- Cools a standing TO-220 regulator that loses about 1.5 W in still air at up to 50 °C.
- It is pushed on from above by hand and must stay on through soldering and transport.
- Datum: back of the regulator's tab y = 0, board z = 0, case on the −y side.
- Tab: 10.1 mm wide, 1.23 to 1.32 mm thick, top at z = 19, with a 3.8 mm hole at z = 16.2.
- Case: 10.1 mm wide, front at y = −4.5, from z = 3.8 to 12.5.
- In front, a screwdriver needs the space beyond y = −13.6.
- Leads and solder joints below z = 3.8 stay free.
- 2,000 a year.

With no fastener wanted, the sheet itself must grip. I bend 0.46 mm 5052-H32 into a channel round the regulator and fold its front edges inward and back until they meet the tab. The free gap is 1.1 mm against a tab of about 1.3 mm, so even the thinnest tab is squeezed by 0.13 mm. The jaws press on either side of the tab's hole.

Their lower part is notched 9.5 mm high to clear the case. A slope above the notch leads the tab in and leaves 4 mm of full grip.

The channel is 25 mm high, 12.7 mm wide and 13.2 mm deep, just short of the screwdriver. Laser-cut, bent and anodised black, it has about 25 cm². At 10 W/m²K that means 1.5 / (10 × 0.0025) = 60 K, so about 110 °C in the hottest air. The chip of this L7812 runs another 1.5 W × 5 K/W = 7.5 K hotter, at about 118 °C, and its limit is 125 °C. That is still marginal and has to be tested. A back and sides only 19 mm high would give about 21 cm², 71 K and a chip at about 129 °C, about 4 K over its limit. The jaws are only 15 mm high, because the tab ends just above them.

CAD program (FreeCAD, mm):

```python
"""Small heat sink. Here z = 0 is its lower edge, 3.8 mm above the board; y = 0 is the back of the tab."""

import FreeCAD as App
import Part
from FreeCAD import Vector

TAB_T = 1.3
SMALL_T, SMALL_H, SMALL_D, GRIP, JAW_H = 0.46, 25, 11, 0.2, 15
SMALL_HALF = [(6.1, SMALL_T / 2), (6.1, -12.5), (2.6, -12.5), (2.6, GRIP - TAB_T)]
JAW_NOTCH = [(0, 0), (0, 11), (-0.7, 9.5), (-4.5, 9.5), (-4.5, 0)]  # from the tip: lead-in and room for the case


def mirrored(half):
    return [(-x, y) for x, y in half[::-1]] + half


def bent_section(path, thickness, radius):
    """Section of a sheet with right-angled bends; path is its middle line, radius is inside the bends."""
    r = radius + thickness / 2
    points = [Vector(x, y, 0) for x, y in path]
    dirs = [(b - a).normalize() for a, b in zip(points, points[1:])]
    sides, starts, ends = [], [], []
    for offset in (thickness / 2, -thickness / 2):
        normals = [Vector(-d.y, d.x, 0) * offset for d in dirs]
        start = points[0] + normals[0]
        starts.append(start)
        side = []
        for i in range(1, len(dirs)):
            before, after = dirs[i - 1], dirs[i]
            centre = points[i] + (after - before) * r
            a = points[i] - before * r + normals[i - 1]
            b = points[i] + after * r + normals[i]
            mid = centre + (before - after).normalize() * (a - centre).Length
            side += [Part.LineSegment(start, a).toShape(), Part.Arc(a, mid, b).toShape()]
            start = b
        end = points[-1] + normals[-1]
        side.append(Part.LineSegment(start, end).toShape())
        ends.append(end)
        sides.append(side)
    start_cap = Part.LineSegment(*starts).toShape()
    end_cap = Part.LineSegment(*ends).toShape()
    return Part.Face(Part.Wire(sides[0] + [end_cap] + sides[1][::-1] + [start_cap]))


fins = bent_section(mirrored(SMALL_HALF[:1] + [(SMALL_HALF[0][0], -SMALL_D)]), SMALL_T, SMALL_T)
sink = fins.extrude(Vector(0, 0, SMALL_H))
jaws = bent_section(mirrored(SMALL_HALF), SMALL_T, SMALL_T).extrude(Vector(0, 0, JAW_H))  # jaws on the tab
sink = sink.fuse(jaws).removeSplitter()

tip_x, tip_y = SMALL_HALF[-1]
half_width = tip_x + SMALL_T
notch = [Vector(-half_width, tip_y + y, z) for y, z in JAW_NOTCH]
notch = Part.Face(Part.makePolygon(notch + notch[:1])).extrude(Vector(2 * half_width, 0, 0))

result = sink.cut(notch).removeSplitter()
Part.show(result)
```
